The housing of a 4 kW motor is hosed down and sheds 760 W to 40 °C air blown forward from x255 (mm behind the shaft shoulder), the mouth of a fan cowl that covers the rear end, 202 mm wide inside and flattened below to 96 mm from the axis. The bed lies 99.8 mm below the axis, with 12 mm holes at x63 and x175, 160 mm apart; the 155.06 mm stator core enters from behind to x90–210, and shield spigots of 154 and 156 mm enter at x30 and x268, each with three M8 bolts at 89.5 mm radius, one on top and two 120° (front) or 129° (rear) from it. At x82, 113 mm above the axis, a terminal box's 82 mm square seal surrounds six leads and four M5 screws on a 64 mm square; an M8 eye at x161 lifts 40 kg, an earth screw and nameplate fit outside, torque peaks at 40 N m, and our works (foundry: aluminium, iron from 4 mm) needs 20,000 yearly.

The frame must hold the stator in line with both shields and shed 760 W. It is cast iron, sand cast feet down with a barrel core and two side cores, then bored, milled, drilled and painted.

The bore steps from 156 to 155 to 154 mm. The core passes the rear seat, presses in 0.06 mm tight and stops on the front step. The wall there is 4.5 mm, so hoop stress is about 110,000 x 0.06 / 155 = 43 MPa and contact pressure 43 x 4.5 / 77.5 = 2.5 MPa. At friction 0.1 this holds far more than 40 N m, without a key.

Fin tips are 4 mm, the thinnest the foundry fills, with 1.5° of draft per side. The seven fins on each side are parallel, so the tooling draws straight off them. 

The feet are hollow beside the bolts to save iron and solid under them.

The model, in FreeCAD:

```python
"""Frame."""

import FreeCAD as App
import Part
from FreeCAD import Vector
from math import cos, hypot, radians, sin, sqrt, tan

AXIS_H = 99.8  # IEC 60072: 100 +0/-0.5, drawn within that band
DRAFT = 1.5
FRAME_FRONT, FRAME_REAR = 30, 268  # the rear end lies under the cowl
BARREL_R, BAND_R, BAND_W = 82, 83.5, 6
FRONT_SEAT_D, REAR_SEAT_D, SEAT_CHAMFER = 154, 156, 1  # H7 seats of the shields' spigots
FIN_R, FIN_TIP, FIN_DRAFT, FIN_PITCH = 101.5, 4, 1.5, 14.5  # the foundry fills no thinner fin
FIN_FROM, SHORT_FIN_FROM, FIN_RAMP, FIN_TO = 36, 128, 19, 252
SIDE_FINS = [FIN_PITCH * k for k in range(-2, 5)]
BOTTOM_FINS, BOTTOM_FIN_R = [FIN_PITCH * k for k in range(-2, 3)], 94
SHORT_FINS, LONG_FIN = (-32, -17.5, 17.5, 32), 46.5
RIB_W, RIB_R = 12, 99.5
LEDGE_Y, LEDGE_Z = 69, -60  # the lower ribs stand clear of the foot bolts' heads
LUG_W = 16
LUG_R = 97.5
BOLT_R = 89.5
FRONT_LUGS, LUG_L = (90, 210, 330), 13
REGISTER_D, REGISTER_L = 194, 9  # the front lugs' tips centre the frame for boring
REAR_LUGS, LOWER_REAR_LUG_L = (90, 219, 321), 29  # uneven, so that shield and cowl fit one way only
FOOT_FROM, FOOT_TO, FOOT_IN, FOOT_OUT, FOOT_T, FOOT_RIB_W = 46, 232, 59, 100, 14, 9
FOOT_HOLES_X, FOOT_HOLES_Y, FOOT_HOLE_D = (63, 175), 80, 12  # IEC 60072, 100S
FOOT_POCKETS, FOOT_WALL = ((76, 162), (188, 227)), 5  # the feet are hollow beside the bolts
BOX_X, PAD_W, PAD_TOP = 82, 82, 113
WINDOW_L, WINDOW_W = 50, 64  # for the leads
HOLLOW_L, HOLLOW_W, HOLLOW_H = 70, 46, 15  # lightens the pad above the top lug's blind thread
EYE_X, EYE_BOSS_D, EYE_SEAT = 161, 18, 105
FRAME_EARTH_Y, FRAME_EARTH_Z, FRAME_EARTH_D = 64, 68, 14  # the frame's own earth terminal
PLATE_X, PLATE_R, PLATE_TILT = 151, 99.5, 41
PLATE_L = 80
PLATE_W = 36
PLATE_SCREWS = 73
CORE_X = 90
CORE_L = 120
STATOR_OD = 155
BOX_SCREWS = 64
TAPS = {3: (2.5, 0.5), 5: (4.2, 0.8), 8: (6.8, 1.25), 10: (8.5, 1.5)}
BOLT_THREAD_L, EYE_THREAD_L, SCREW_THREAD_L, SHORT_THREAD_L, PLATE_THREAD_L = 16, 15, 12.5, 11, 6.5


def outline(*points):
    """A polygon; a third number rounds that corner."""
    corners = [Vector(p[0], p[1], 0) for p in points]
    stops = []
    for i, p in enumerate(points):
        corner = corners[i]
        radius = p[2] if len(p) == 3 else 0
        if radius:
            before = (corners[i - 1] - corner).normalize()
            after = (corners[(i + 1) % len(corners)] - corner).normalize()
            half = before.getAngle(after) / 2
            middle = (before + after).normalize()
            stops.append((corner + before * (radius / tan(half)),
                          corner + middle * (radius / sin(half) - radius),
                          corner + after * (radius / tan(half))))
        else:
            stops.append((corner,))
    edges = []
    for stop, following in zip(stops, stops[1:] + stops[:1]):
        if len(stop) == 3:
            edges.append(Part.Arc(*stop).toShape())
        edges.append(Part.LineSegment(stop[-1], following[0]).toShape())
    return Part.Face(Part.Wire(edges))


def rectangle(length, width, radius=0):
    """A centred rectangle with rounded corners."""
    u, v = length / 2, width / 2
    return outline((-u, -v, radius), (u, -v, radius), (u, v, radius), (-u, v, radius))


def along_x(shape, x=0):
    """Turns a shape's x, y and z to the frame's y, z and x."""
    return shape.transformed(App.Placement(Vector(x, 0, 0), App.Rotation(Vector(1, 1, 1), 120)).toMatrix())


def turned(*points):
    """A body of revolution about z, from (radius, z) corners."""
    profile = outline(*points).rotated(Vector(0, 0, 0), Vector(1, 0, 0), 90)
    return profile.revolve(Vector(0, 0, 0), Vector(0, 0, 1), 360)


def ring(bore, outside, height):
    return turned((bore / 2, 0), (outside / 2, 0), (outside / 2, height), (bore / 2, height))


def drill_depth(size, length):
    return length + 2 * TAPS[size][1]


def tapped(size, length):
    """The room of a blind tapped hole, downward from z = 0."""
    r, depth = TAPS[size][0] / 2, drill_depth(size, length)
    return turned((0, 1), (size / 2, 1), (size / 2, -length), (r, -length), (r, -depth), (0, -depth - r * tan(radians(20))))


def lean(height, angle=DRAFT):
    return height * tan(radians(angle))


def drafted(length, width, radius, height, angle=DRAFT):
    """A rounded block from z = 0 that widens towards its other end."""
    grow = lean(abs(height), angle)
    end = rectangle(length + 2 * grow, width + 2 * grow, radius + grow).translated(Vector(0, 0, height))
    return Part.makeLoft([rectangle(length, width, radius).OuterWire, end.OuterWire], True, True)


def square(pitch):
    return [(u * pitch / 2, v * pitch / 2) for u, v in ((-1, -1), (1, -1), (1, 1), (-1, 1))]


def polar(radius, angle):
    return radius * cos(radians(angle)), radius * sin(radians(angle))


def fin(offset, angle, reach=FIN_R):
    """Section of a fin that points along the angle and stands beside the centre line."""
    root, tip = sqrt((BARREL_R - 4) ** 2 - offset**2), sqrt(reach**2 - offset**2)
    half = FIN_TIP / 2 + lean(tip - root, FIN_DRAFT)
    section = outline((root, offset - half), (tip, offset - FIN_TIP / 2, 1.5), (tip, offset + FIN_TIP / 2, 1.5), (root, offset + half))
    return section.rotated(Vector(0, 0, 0), Vector(0, 0, 1), angle)


def lug(angle, width=LUG_W, reach=LUG_R):
    """Section of a radial lug or rib."""
    root, half = BARREL_R - 4.5, width / 2
    section = outline((root, -half - 0.5), (reach, -half, 2), (reach, half, 2), (root, half + 0.5))
    return section.rotated(Vector(0, 0, 0), Vector(0, 0, 1), angle)


def finned(sections, start):
    """Fins on the barrel, which rise by a ramp at the front and end round at the cowl."""
    length = FIN_TO - start
    fins = Part.makeCylinder(BARREL_R, length, Vector(0, 0, start))
    fins = fins.multiFuse([s.translated(Vector(0, 0, start)).extrude(Vector(0, 0, length)) for s in sections]).removeSplitter()
    roots = []
    for e in fins.Edges:
        c = e.CenterOfMass
        if e.BoundBox.ZLength > 1 and abs(hypot(c.x, c.y) - BARREL_R) < 0.01 and abs(c.y) > 0.01:
            roots.append(e)
    fins = fins.makeFillet(2, roots)
    envelope = turned((0, start), (BARREL_R - 1, start), (FIN_R + 0.7, start + FIN_RAMP, 22), (FIN_R + 0.7, FIN_TO - 1, 11), (BARREL_R - 1, FIN_TO), (0, FIN_TO))
    return along_x(fins.common(envelope).removeSplitter())


def foot():
    """The foot on +y, with its leg and rib."""
    sole, relief, top = -AXIS_H, 2.5 - AXIS_H, FOOT_T - AXIS_H
    section = outline((FOOT_IN, sole), (FOOT_HOLES_Y - 11, sole), (FOOT_HOLES_Y - 8, relief), (FOOT_HOLES_Y + 8, relief), (FOOT_HOLES_Y + 11, sole),
                      (FOOT_OUT, sole), (FOOT_OUT - 0.5, top, 2), (FOOT_IN + 8, top, 3), (FOOT_IN - 5, -58), (FOOT_IN - 14, -66))
    body = along_x(section.extrude(Vector(0, 0, FOOT_TO - FOOT_FROM)), FOOT_FROM)
    block = drafted(FOOT_TO - FOOT_FROM, 2 * FOOT_OUT + 0.2, 4, AXIS_H, 1.1)
    body = body.common(block.translated(Vector((FOOT_FROM + FOOT_TO) / 2, 0, sole))).removeSplitter()
    # the sole is solid under the bolts
    body = body.multiFuse([Part.makeBox(28, 24, 4, Vector(x - 14, FOOT_HOLES_Y - 12, sole)) for x in FOOT_HOLES_X]).removeSplitter()
    for start, end in FOOT_POCKETS:
        wires = []
        for inset, y, z in ((0, FOOT_OUT - FOOT_WALL, sole), (0.5, FOOT_OUT - FOOT_WALL - 1, top - FOOT_WALL), (1, FOOT_IN + 4, top - FOOT_WALL + 1), (2, FOOT_IN - 10, -62)):
            wires.append(rectangle(end - start - 2 * inset, 2 * y).translated(Vector((start + end) / 2, 0, z)).OuterWire)
        body = body.cut(Part.makeLoft(wires, True, True))
    section = outline((FOOT_IN + 5, top - 2), (FOOT_OUT - 1, top - 2), (LEDGE_Y - 3, LEDGE_Z + 1), (FOOT_IN - 6, LEDGE_Z + 1))
    rib = along_x(section.extrude(Vector(0, 0, FOOT_RIB_W)), (FOOT_FROM + FOOT_TO - FOOT_RIB_W) / 2)
    rib = rib.makeFillet(2, sorted(rib.Edges, key=lambda e: e.Length)[-2:])
    return body.fuse(rib).removeSplitter()


PLATE_SEAT = App.Placement(Vector(PLATE_X, 0, 0), App.Rotation(Vector(1, 0, 0), PLATE_TILT)) * App.Placement(Vector(0, 0, PLATE_R), App.Rotation())
PLATE_HOLES = [PLATE_SEAT * App.Placement(Vector(side * PLATE_SCREWS / 2, 0, 0), App.Rotation()) for side in (-1, 1)]
FRAME_EARTH = Vector(BOX_X, FRAME_EARTH_Y, FRAME_EARTH_Z)
FRONT_BOLTS = [App.Placement(Vector(FRAME_FRONT, *polar(BOLT_R, a)), App.Rotation(Vector(0, 1, 0), -90)) for a in FRONT_LUGS]
REAR_BOLTS = [App.Placement(Vector(FRAME_REAR, *polar(BOLT_R, a)), App.Rotation(Vector(0, 1, 0), 90)) for a in REAR_LUGS]


def frame_body(stock=0):
    """The frame's outside, still solid; stock lies on its ends. Its axis is x."""
    front, rear = FRAME_FRONT - stock, FRAME_REAR + stock
    ledges = [outline((side * (LEDGE_Y - 21), LEDGE_Z - 4), (side * LEDGE_Y, LEDGE_Z, 2), (side * LEDGE_Y, LEDGE_Z + 20)) for side in (1, -1)]
    frame = along_x(turned((0, front), (BAND_R, front), (BAND_R, FRAME_FRONT + BAND_W - 1), (BARREL_R, FRAME_FRONT + BAND_W),
                           (BARREL_R, FRAME_REAR - BAND_W), (BAND_R, FRAME_REAR - BAND_W + 1), (BAND_R, rear), (0, rear)))
    frame = frame.fuse(finned([*[fin(z, 0) for z in SIDE_FINS], *[fin(-z, 180) for z in SIDE_FINS], fin(LONG_FIN, 90), fin(-LONG_FIN, 90),
                               *[fin(y, 270, BOTTOM_FIN_R) for y in BOTTOM_FINS], *ledges], FIN_FROM)).removeSplitter()
    frame = frame.fuse(finned([fin(y, 90) for y in SHORT_FINS], SHORT_FIN_FROM)).removeSplitter()

    top_rib = along_x(lug(90, RIB_W, RIB_R).extrude(Vector(0, 0, rear - BOX_X)), BOX_X)
    frame = frame.fuse(top_rib).removeSplitter()
    for start, end, angles in ((front, FRAME_FRONT + LUG_L, FRONT_LUGS), (FRAME_REAR - LUG_L, rear, REAR_LUGS[:1]), (FRAME_REAR - LOWER_REAR_LUG_L, rear, REAR_LUGS[1:])):
        lugs = [along_x(lug(a).extrude(Vector(0, 0, end - start)), start) for a in angles]
        frame = frame.multiFuse(lugs).removeSplitter()

    left_foot = foot()
    frame = frame.multiFuse([left_foot, left_foot.mirror(Vector(0, 0, 0), Vector(0, 1, 0))]).removeSplitter()

    # pad of the terminal box
    pad = drafted(PAD_W, PAD_W, 5, -45, 1.1).translated(Vector(BOX_X, 0, PAD_TOP))
    frame = frame.fuse(pad).removeSplitter()

    # webs from the pad to the long fins
    webs = outline((BOX_X - PAD_W / 2, 66), (BOX_X - PAD_W / 2 + 12, 84), (BOX_X + PAD_W / 2 - 6, 84), (BOX_X + PAD_W / 2 - 3, 66))
    webs = webs.rotated(Vector(0, 0, 0), Vector(1, 0, 0), 90).translated(Vector(0, -LONG_FIN, 0)).extrude(Vector(0, 2 * LONG_FIN, 0))
    frame = frame.fuse(webs).removeSplitter()

    eye_boss = Part.makeCone(EYE_BOSS_D / 2 + 1.5, EYE_BOSS_D / 2, 27, Vector(EYE_X, 0, EYE_SEAT - 27))
    frame = frame.fuse(eye_boss).removeSplitter()
    earth_boss = Part.makeCone(FRAME_EARTH_D / 2 + 1, FRAME_EARTH_D / 2, 24, FRAME_EARTH - Vector(0, 0, 24))
    frame = frame.fuse(earth_boss).removeSplitter()

    # pad of the nameplate
    plate_pad = Part.makeLoft([rectangle(PLATE_L + 8, PLATE_W + 8, 3).OuterWire,
                               rectangle(PLATE_L + 14, PLATE_W - 6, 3).translated(Vector(0, 0, -20)).OuterWire], True)
    return frame.fuse(plate_pad.transformed(PLATE_SEAT.toMatrix())).removeSplitter()


def lead_window():
    window = drafted(WINDOW_L - 3, WINDOW_W - 3, 8, PAD_TOP - 55).translated(Vector(BOX_X, 0, 60))
    hollow = drafted(HOLLOW_L, HOLLOW_W, 5, HOLLOW_H + 5).translated(Vector(BOX_X, 0, PAD_TOP - HOLLOW_H))
    return window.fuse(hollow).removeSplitter()


front, seat, rear = FRONT_SEAT_D / 2, STATOR_OD / 2, REAR_SEAT_D / 2
frame = frame_body()
frame = frame.cut(along_x(turned((0, FRAME_FRONT), (front + SEAT_CHAMFER, FRAME_FRONT), (front, FRAME_FRONT + SEAT_CHAMFER), (front, CORE_X), (seat, CORE_X), (seat, CORE_X + CORE_L),
                                 (rear, CORE_X + CORE_L + 2), (rear, FRAME_REAR - SEAT_CHAMFER), (rear + SEAT_CHAMFER, FRAME_REAR), (0, FRAME_REAR))))
frame = frame.cut(along_x(ring(REGISTER_D, 2 * FIN_R, REGISTER_L), FRAME_FRONT))
frame = frame.cut(lead_window())

holes = [Part.makeCylinder(FOOT_HOLE_D / 2, FOOT_T + 1, Vector(x, side * FOOT_HOLES_Y, -AXIS_H)) for x in FOOT_HOLES_X for side in (-1, 1)]
holes += [tapped(8, BOLT_THREAD_L).transformed(place.toMatrix()) for place in FRONT_BOLTS + REAR_BOLTS]
holes.append(tapped(5, SHORT_THREAD_L).translated(FRAME_EARTH))
holes += [tapped(5, SCREW_THREAD_L).translated(Vector(BOX_X + x, y, PAD_TOP)) for x, y in square(BOX_SCREWS)]
holes.append(tapped(8, EYE_THREAD_L).translated(Vector(EYE_X, 0, EYE_SEAT)))
holes += [tapped(3, PLATE_THREAD_L).transformed(place.toMatrix()) for place in PLATE_HOLES]
frame = frame.cut(holes)

result = frame.removeSplitter()
Part.show(result)
```
